This housing carries a plug-in amplifier card and passes 100 N of push or pull between front panel and rear plug; the pull acts up to 43 mm off the middle line. Measured from its front face and underside, the 160 x 100 x 1.6 mm board starts 2.7 mm back with its top at 9.0 mm, and 2.5 mm of each long edge must stay outside for card guides. Parts rise 36.7 mm above the board. The plug, 94 mm wide over its fixing ears, spans heights 6.0 to 20.8 mm and projects at the rear; its two M2.5 screws stand 159.94 mm back, 88.9 mm apart, one also clamping an earth lug. The panel takes two M2.5 screws at mid-height, 30 mm either side of the middle. A 3 mm lamp shines forward at height 15.7 mm, 41.5 mm off the middle. A 0.6 mm insulating sheet covers the floor. Neighbouring cards limit the height to 50.5 mm. Air rises along the board's 100 mm direction; 400 are needed a year.

Everything except a few holes is constant along the board's width, so the housing is one 6063-T6 profile, sawn to 95 mm. That length leaves 2.5 mm of board free at each edge, and the open ends let air rise through.

Walls are 2 mm. The front wall carries a 1.0 mm groove for the sheet and a 2.0 mm slot for the board. Behind it, a boss holds a T-slot for M2.5 square nuts, because a thread in a 2 mm wall has little more than four turns. Off-centre pull puts about 100 × 73 / 60 = 122 N on one nut, or 36 MPa in its screw.

The rear wall is open up to 20.8 mm for the plug. A 2.5 mm flange lies on the plug and is tapped for its screws, whose heads sink into the floor. The lamp has a 4.5 mm hole. The profile also has two T-slots in the roof, two screw ports and short inner ribs. It is clear anodised, with the earth seat masked.

CAD program (build123d, mm):

```python
"""Cassette. x runs forward from the board's rear edge, so the front face is at x = 162.7;
y runs from the middle, to the right as seen from the front; z runs up from the underside."""

from build123d import *

BOARD_T = 1.6
BOARD_TOP = 9  # panel edge to component side in the second card guide, IEC 60297-3
BOARD_Z = BOARD_TOP - BOARD_T
M25 = 2.5
M25_CLEAR = 2.9
M25_SINK = 5.5
PLUG_HOLES = [(2.76, -44.45), (2.76, 44.45)]
PLUG_H = 14.8
PLUG_DROP = 3
CASE_L, CASE_W, CASE_H, WALL, CASE_FRONT = 167, 95, 50.5, 2, 162.7
CASE_REAR, MID_Z = CASE_FRONT - CASE_L, CASE_H / 2
FLANGE_L, FLANGE_T, FLANGE_Z = 11.6, 2.5, BOARD_TOP + PLUG_H - PLUG_DROP
CORNER_L, CORNER_H, TOP_SLOT_IN = 12.7, 7.5, 5.3
PORT_D, PORT_IN, PORT_DOWN = 2.3, 10.6, 5.2
RIB_L, RIB_T, RIB_ZS = 2, 1.7, (35.8, 39.4)
SLOT_NECK, SLOT_DEEP, SLOT_LIP, SLOT_W, SLOT_T = 2.7, 5.4, 1.5, 5.3, 1.9  # takes M2.5 square nuts, DIN 562
BOSS_L, BOSS_H, BOSS_Z = 5.5, 9.1, 20.4
RAIL_TOP, GROOVE_PLAY, DIE_R = 11, 0.4, 0.25
LAMP_Y, LAMP_Z, LAMP_HOLE = -41.5, 15.7, 4.5
SPARE_Y, SPARE_HOLE = -26, 3.5
LINER_T = 0.6
UP = (Align.CENTER, Align.CENTER, Align.MIN)


def nut_slot():
    """Cross-shaped slot with its mouth at the origin, running toward -x."""
    with BuildSketch() as slot:
        Rectangle(SLOT_DEEP, SLOT_NECK, align=(Align.MAX, Align.CENTER))
        with Locations((-SLOT_LIP, 0)):
            Rectangle(SLOT_T, SLOT_W, align=(Align.MAX, Align.CENTER))
    return slot.sketch


slot, inner = nut_slot(), CASE_FRONT - WALL
left = (Align.MAX, Align.MIN)
with BuildSketch() as corners:  # corner blocks with screw ports, and card ribs
    with Locations((inner, CASE_H - CORNER_H)):
        Rectangle(CORNER_L - WALL, CORNER_H - WALL, align=left)
    with Locations((CASE_FRONT - PORT_IN, CASE_H - PORT_DOWN)):
        Circle(PORT_D / 2, mode=Mode.SUBTRACT)
        Polygon((0, 0), (-3, -0.9), (-3, -3), (-0.9, -3), align=None, mode=Mode.SUBTRACT)
    with Locations(*[(inner, z) for z in RIB_ZS]):
        Rectangle(RIB_L, RIB_T, align=left)
    mirror(about=Plane.YZ.offset(CASE_FRONT - CASE_L / 2))
with BuildPart() as cassette:
    with BuildSketch(Plane.XZ) as section:
        with Locations((CASE_FRONT, 0)):
            Rectangle(CASE_L, CASE_H, align=left)
        fillet([v for v in section.vertices() if v.X > 0 or v.Y > MID_Z], WALL)
        with Locations((inner, WALL)):
            Rectangle(CASE_L - 2 * WALL, CASE_H - 2 * WALL, align=left, mode=Mode.SUBTRACT)
            Rectangle(CASE_L, FLANGE_Z - WALL, align=left, mode=Mode.SUBTRACT)
            Rectangle(RIB_L, RAIL_TOP - WALL, align=left)
            Rectangle(RIB_L, LINER_T + GROOVE_PLAY, align=left, mode=Mode.SUBTRACT)
        with Locations((inner, BOARD_Z)):
            Rectangle(RIB_L, BOARD_T + GROOVE_PLAY, align=left, mode=Mode.SUBTRACT)
        with Locations((CASE_REAR + FLANGE_L, FLANGE_Z)):
            Rectangle(FLANGE_L, FLANGE_T, align=left)
        with Locations((inner, BOSS_Z)):
            Rectangle(BOSS_L, BOSS_H, align=left)
        chamfer(section.vertices().sort_by_distance((inner - BOSS_L, BOSS_Z, 0))[0], 2.2)
        add(corners.sketch)
        with Locations((CASE_FRONT, MID_Z)):
            add(slot, mode=Mode.SUBTRACT)
        with Locations((CASE_REAR + TOP_SLOT_IN, CASE_H), (CASE_FRONT - TOP_SLOT_IN, CASE_H)):
            add(slot, rotation=90, mode=Mode.SUBTRACT)
        rounded = section.edges().filter_by(GeomType.CIRCLE).vertices()
        fillet([v for v in section.vertices() if v not in rounded], DIE_R)
    extrude(amount=CASE_W / 2, both=True)
    with Locations(*PLUG_HOLES):
        Cylinder(M25 / 2, FLANGE_Z + FLANGE_T, align=UP, mode=Mode.SUBTRACT)
        Cylinder(M25_CLEAR / 2, WALL, align=UP, mode=Mode.SUBTRACT)
        Cone(M25_SINK / 2, 0, M25_SINK / 2, align=UP, mode=Mode.SUBTRACT)
    with BuildSketch(Plane.YZ.offset(inner)):
        with Locations((LAMP_Y, LAMP_Z)):
            Circle(LAMP_HOLE / 2)
        with Locations((SPARE_Y, LAMP_Z)):
            Circle(SPARE_HOLE / 2)
    extrude(amount=WALL, mode=Mode.SUBTRACT)

result = cassette.part
```
